A ball screw stage takes all its screw thrust at the end away from the motor. This plate, 1,500 a year, closes that end and holds the bearing. Positions are from the screw axis and from the inner face, which lies against the base.

- Bearing: 10 × 22 × 6 mm, shielded, its near side 1 mm behind the inner face. The outer ring's flat starts at 19 mm diameter; the inner ring is 13.8 mm across.
- Thrust 376 N both ways, 1,000 N at stall. The outer ring may not shift.
- From outside, a press must reach the inner ring, and then a screw head 12 mm across.
- The carriage can run up to the inner face, so nothing may stand out of it.
- Tool plates pass 15 mm above the axis; the mounting surface is 43 mm below.
- Base: 42 mm wide; two M5 threads 28 mm apart, 34.5 mm below the axis; two 3 mm pins 36 mm apart, 40 mm below, standing out 3 mm.

The outer ring has to be clamped, because thrust reverses. It sits in a 22 mm seat, 7 mm deep, against a 1 mm shoulder. Four M4 screws with heads 9 mm wide and 0.9 mm high press it there. Their counterbores end 0.15 mm below the ring's face, so the heads land on the ring and still lie under the inner face.

The shoulder is the thin spot. Stall plus an estimated 1.3 kN of clamping puts 2,300 / (π × 22) = 33 N on each millimetre of its root, 0.9 mm off, which bends it to about 180 MPa. 6061-T6 stands that, in a plate 8 mm thick. The clamping comes from only 0.3 N m on each M4 screw; the 2.5 N m usual for that size would break the shoulder.

A 15 mm opening lets the press and the end screw reach the inner ring. The top is 14.5 mm above the axis, 0.5 mm under a passing tool plate.

The plate is milled from 12 mm bar. Base face, bearing seat and pin holes are cut in one set-up, which puts the bearing on the screw's line without adjustment.

The model, in build123d:

```python
"""End plate. The origin is on the screw axis in the outer face, with Y up; the inner face, against the base, is at z = PLATE_T."""

import math
from build123d import *

AXIS_H = 43
WIDTH = 42
EDGE = 0.3  # edge break and chamfer of holes
LEAD_IN = 0.5
DRILL_POINT = 140
PITCH = {1.6: 0.35, 3: 0.5, 4: 0.7, 5: 0.8, 6: 1}
TAP_DRILL = {3: 2.5, 4: 3.3, 5: 4.2, 6: 5}
PORT_SPAN = 28
PORT_Z = 8.5
PLATE_T = 8
PLATE_HOLE = 5.5
PLATE_CBORE = 9
PLATE_CBORE_DEPTH = 5.2
PLATE_LIFT = 0.4  # the plate ends this far above the mounting surface
DOWEL_SPAN = 36
DOWEL_Z = 3
DOWEL_SLIP = 3.02
DOWEL_DRILL = 2.8
DOWEL_DEPTH, REAM_OVER = 3.5, 0.5  # reamed depth in the end plate; the drill goes this far past a blind reamed hole
END_PLATE_TOP, END_PLATE_CORNER, END_PLATE_BORE = 57.5, 0.5, 15  # the top lies low enough for a tool plate to pass over it
END_BEARING_D = 22
END_BEARING_W = 6
END_SEAT_DEPTH = 7
RETAINER = (4, 4, 9, 0.9, 2)
RETAINER_CIRCLE, RETAINER_ANGLE, RETAINER_CBORE, RETAINER_DEPTH = 28, 30, 9.4, 5  # four sunk heads reach over the outer ring
RETAINER_NIP = 0.15  # the ring stands this far above their counterbores' floors, so that they press even the narrowest ISO 492 ring on its shoulder
RETAINER_FLOOR, RETAINER_DRILLED = END_SEAT_DEPTH - END_BEARING_W + RETAINER_NIP, RETAINER_DEPTH + 1.5 * PITCH[RETAINER[0]]
FROM_ZERO = (Align.CENTER, Align.CENTER, Align.MIN)
STANDING = (Align.CENTER, Align.MIN)


def pair(span, y=0):
    return [(-span / 2, y), (span / 2, y)]


def point_length(d):
    return d / 2 / math.tan(math.radians(DRILL_POINT / 2))


def hole(*steps, mouth=EDGE, point=False):
    """What drills take out below z = 0: steps of (diameter, depth), a chamfered mouth and the last drill's point."""
    (first, _), (last, depth) = steps[0], steps[-1]
    outline, top = [(0, 0), (first / 2 + mouth, 0)], mouth
    for d, end in steps:
        outline += [(d / 2, -top), (d / 2, -end)]
        top = end
    outline.append((0, -depth - point * point_length(last)))
    with BuildPart() as cut:
        with BuildSketch(Plane.XZ):
            Polygon(*dict.fromkeys(outline), align=None)
        revolve(axis=Axis.Z)
    return cut.part


def blind_reamed(d, depth):
    return hole((d, depth), (DOWEL_DRILL, depth + REAM_OVER), point=True)


INNER_FACE = Plane.XY.offset(PLATE_T)
OUTER_FACE = Plane((0, 0, 0), x_dir=(-1, 0, 0), z_dir=(0, 0, -1))
PLATE_SCREWS, PLATE_DOWELS, PLATE_FOOT = pair(PORT_SPAN, PORT_Z - AXIS_H), pair(DOWEL_SPAN, DOWEL_Z - AXIS_H), (0, PLATE_LIFT - AXIS_H)
RETAINERS = [point for side in (-1, 1)
             for point in pair(RETAINER_CIRCLE * math.cos(math.radians(RETAINER_ANGLE)), side * RETAINER_CIRCLE / 2 * math.sin(math.radians(RETAINER_ANGLE)))]


def plate_blank(outline):
    """The outline made solid, with broken edges and the counterbored holes for the screws into the base."""
    with BuildPart() as plate:
        extrude(outline, PLATE_T)
        chamfer(plate.edges().filter_by(Plane.XY), EDGE)
        with Locations(OUTER_FACE), Locations(*PLATE_SCREWS):
            add(hole((PLATE_CBORE, PLATE_CBORE_DEPTH), (PLATE_HOLE, PLATE_T)), mode=Mode.SUBTRACT)
    return plate.part


with BuildSketch() as outline:
    with Locations(PLATE_FOOT):
        Rectangle(WIDTH, END_PLATE_TOP - PLATE_LIFT, align=STANDING)
    chamfer(outline.vertices(), END_PLATE_CORNER)
with BuildPart() as plate:
    add(plate_blank(outline.sketch))
    with Locations(INNER_FACE):
        add(hole((END_BEARING_D, END_SEAT_DEPTH), mouth=LEAD_IN), mode=Mode.SUBTRACT)
        with Locations(*PLATE_DOWELS):
            add(blind_reamed(DOWEL_SLIP, DOWEL_DEPTH), mode=Mode.SUBTRACT)
    with Locations(INNER_FACE.offset(-RETAINER_FLOOR)), Locations(*RETAINERS):
        Cylinder(RETAINER_CBORE / 2, RETAINER_FLOOR, align=FROM_ZERO, mode=Mode.SUBTRACT)
        add(hole((RETAINER[0], RETAINER_DEPTH), (TAP_DRILL[RETAINER[0]], RETAINER_DRILLED)), mode=Mode.SUBTRACT)
    with Locations(OUTER_FACE):
        add(hole((END_PLATE_BORE, PLATE_T)), mode=Mode.SUBTRACT)

result = plate.part
```
